The robot's head has a fixed camera looking out at each side through a hole in its dark window band. Design the stand that holds one of them.

Measure outward from the pan axis along the camera's line of sight, and up from the head plate. The camera is a 14 g barrel, 16 mm across and 30 long, with a 1.5 mm flat below. Its front must sit at radius 117.5, height 38.2. The band's inner face is at radius 121, and its hole is 21 mm across; nothing but lens and black surround should show through it. The plate has M4 threads at radius 85, 13 mm to either side of the line.

Keep within 24 mm either side. Below height 8 and above 56, stay inside radius 117. There is no load beyond the camera and its lead. 80 a year.

With a 14 g camera the post needs accuracy more than strength, and it is seen from outside. Printed PA12, painted black, gives foot, column and camera seat in one piece.

The seat is a tube 22 mm across, wider than the band's 21 mm hole, so its end forms the black surround. It stops at radius 119, 2 mm behind the band.

The camera goes in from behind and stops on a 1.5 mm lip with a 13 mm window. The lip sets the depth and a flat in the bore keeps the picture level. The bore is 0.6 mm over the barrel for paint, print scatter and glue, which leaves a wall of 2.7 mm. The barrel's tail stands 3.5 mm out at the back, where it can be gripped.

Below, a 10 × 14 mm column stands on a foot of 21 × 38 mm, 4 mm thick, with two 4.5 mm holes.

The model, in CadQuery:

```python
"""Lens post. The origin lies on the head plate, 96 out from the pan axis; x runs outward along the line of sight, and z up.
SIDE_LENS_Z and HEAD_PLATE_Z are heights over the floor."""

import math

import cadquery as cq

WALL = 3  # round the barrel, before half the seat's play is taken off
SEAT_PLAY = 0.6  # across each bonded seat in a print: 0.1 for the paint, 0.3 for the scatter, the rest for the glue
CLEAR = {3: 3.4, 4: 4.5, 5: 5.5, 6: 6.6, 8: 9}  # clearance holes
SIDE_LENS_Z = 1094

BARREL_FLAT = 1.5
FLAT_PLAY = 0.15
WAIST_LUG_T = 4
HEAD_PLATE_Z = 1051
HEAD_PLATE_T = 4.76
HEAD_PLATE_TOP = HEAD_PLATE_Z + HEAD_PLATE_T
BULLET_D = 16
BULLET_L = 30
BULLET_TIP_R = 117.5
LENS_LIP, LENS_WINDOW = 1.5, 13  # the shoulder in front of each fixed camera
LENS_POST_R, LENS_POST_SCREWS = 96, [(-11, 13), (-11, -13)]


def keyed_bore(x, z, diameter, length):
    """For a barrel of that diameter, with its flat below; it runs outward from x."""
    radius = (diameter + SEAT_PLAY) / 2
    flat = diameter / 2 - BARREL_FLAT + FLAT_PLAY
    half = math.sqrt(radius**2 - flat**2)
    return (
        cq.Workplane("YZ", origin=(x, 0, z))
        .moveTo(-half, -flat)
        .threePointArc((0, radius), (half, -flat))
        .close()
        .extrude(length)
    )


def camera_seat(x, z):
    """The camera goes in from behind, and stops on the lip round its lens."""
    window = cq.Workplane("YZ", origin=(x, 0, z)).circle(LENS_WINDOW / 2).extrude(20)
    return keyed_bore(x - BULLET_L, z, BULLET_D, BULLET_L).union(window)


high, tip = SIDE_LENS_Z - HEAD_PLATE_TOP, BULLET_TIP_R - LENS_POST_R

foot = (
    cq.Workplane("XY", origin=(-6, 0, 0))
    .box(21, 38, WAIST_LUG_T, centered=(True, True, False))
    .edges("|Z")
    .fillet(4)
)
column = (
    cq.Workplane("XY")
    .box(10, 14, high, centered=(True, True, False))
    .edges("|Z")
    .fillet(2)
)
barrel = (
    cq.Workplane("YZ", origin=(-5, 0, high))
    .circle(BULLET_D / 2 + WALL)
    .extrude(tip + LENS_LIP + 5)  # its end is the lens's black surround
)
screw_holes = (
    cq.Workplane("XY")
    .pushPoints(LENS_POST_SCREWS)
    .circle(CLEAR[4] / 2)
    .extrude(WAIST_LUG_T)
)

result = (
    foot.union(column)
    .union(barrel)
    .cut(camera_seat(tip, high))
    .cut(screw_holes)
)
```
